This part carries a 15 cm³ glow engine between the two side walls of a helicopter's chassis. Take the point where the cylinder's axis crosses the upright crank axis as the datum: x aft, y right, z up.

- Engine: its lugs are 7 mm thick and their rear faces lie on x = 0. They have 4.3 mm holes at y ±26, z ±12.5. The crankcase behind them is 40 mm in diameter about z.
- Walls: nylon, inner faces at y ±32.5. With boss and washer each is 4.8 mm thick, with 4.3 mm holes at x 9 and 21.5, z ±18.
- Room: 35 mm aft of the datum, 30 mm up and down, but less at the walls. There the mount slides up from below with the engine, between two upright rails that stand 1.6 mm out from each wall, at x -0.05 and 27.05. A stop across their top, at z 23.05, sets the engine's height.

Engine and muffler weigh 0.8 kg. The torque reaction peaks at 1.6 N m, with strong vibration at 15,000 rpm. The crankcase runs hot and oily. The engine is taken out often. We build 1,500 a year.

Hot, shaking threads that are undone often rule out a plastic mount, so it is one block of 6061, milled from bar. It fills the 65 mm between the walls, which then can't be drawn inward by their screws.

A 43 mm half-round through the block clears the 40 mm crankcase by 1.5 mm. At 27 mm long, the block keeps 5.5 mm of metal behind that recess, so both sides stay one piece. At 46 mm high it leaves 5 mm from the middles of the side screws at z ±18 to its edges. Both sizes are also the rails': the block has 0.1 mm of play between them, and 0.05 mm under the stop.

Lug threads are M4, 10.5 mm deep; a 16 mm screw through the lug uses 9 of them. Side threads are M4, 9 mm deep; a 12 mm screw uses 7.2. Lug and side threads cross at 5.5 mm between axes, which leaves 1.5 mm between them. Torque is a small load here: 1.6 N m over 65 mm is 25 N a side.

The part in CadQuery (millimetres):

```python
"""Engine mount."""

import cadquery as cq

WIDE = 35
WALL = 2.5
SIDES = (-1, 1)  # left, right
PITCH = {2: 0.4, 2.5: 0.45, 3: 0.5, 4: 0.7, 5: 0.8, 7: 0.5}


def tap_drill_depth(d, depth):
    return depth + 3 * PITCH[d]


def hole_tool(d, depth):
    """What a tapped hole takes away."""
    r = d / 2
    core, deep = r - PITCH[d] / 2, tap_drill_depth(d, depth)
    return (
        cq.Workplane("XZ")
        .polyline([(0, 0), (r, 0), (r, depth), (core, depth), (core, deep), (0, deep + 0.6 * core)])
        .close()
        .revolve(360, (0, 0), (0, 1))
        .val()
    )


def drill(body, plane, points, tool):
    tools = cq.Workplane(plane).pushPoints(points).eachpoint(lambda loc: tool.moved(loc), useLocalCoordinates=True)
    return body.cut(tools)


CASE_D = 40
LUG_HOLES = [(y, z) for y in (-26, 26) for z in (-12.5, 12.5)]
MOUNT_L, MOUNT_H, MOUNT_SCREWS = 27, 46, [(x, z) for x in (9, 21.5) for z in (-18, 18)]
INNER = WIDE - WALL

mount = (
    cq.Workplane("XY")
    .box(MOUNT_L, 2 * INNER, MOUNT_H, centered=(False, True, True))
    .edges("|Z")
    .fillet(0.4)
    .cut(cq.Workplane("XY").cylinder(MOUNT_H, CASE_D / 2 + 1.5))
)

mount = drill(mount, cq.Plane.named("YZ"), LUG_HOLES, hole_tool(4, 10.5))
for side in SIDES:
    face = cq.Plane(origin=(0, side * INNER, 0), xDir=(1, 0, 0), normal=(0, -side, 0))
    mount = drill(mount, face, MOUNT_SCREWS, hole_tool(4, 9))

result = mount
```
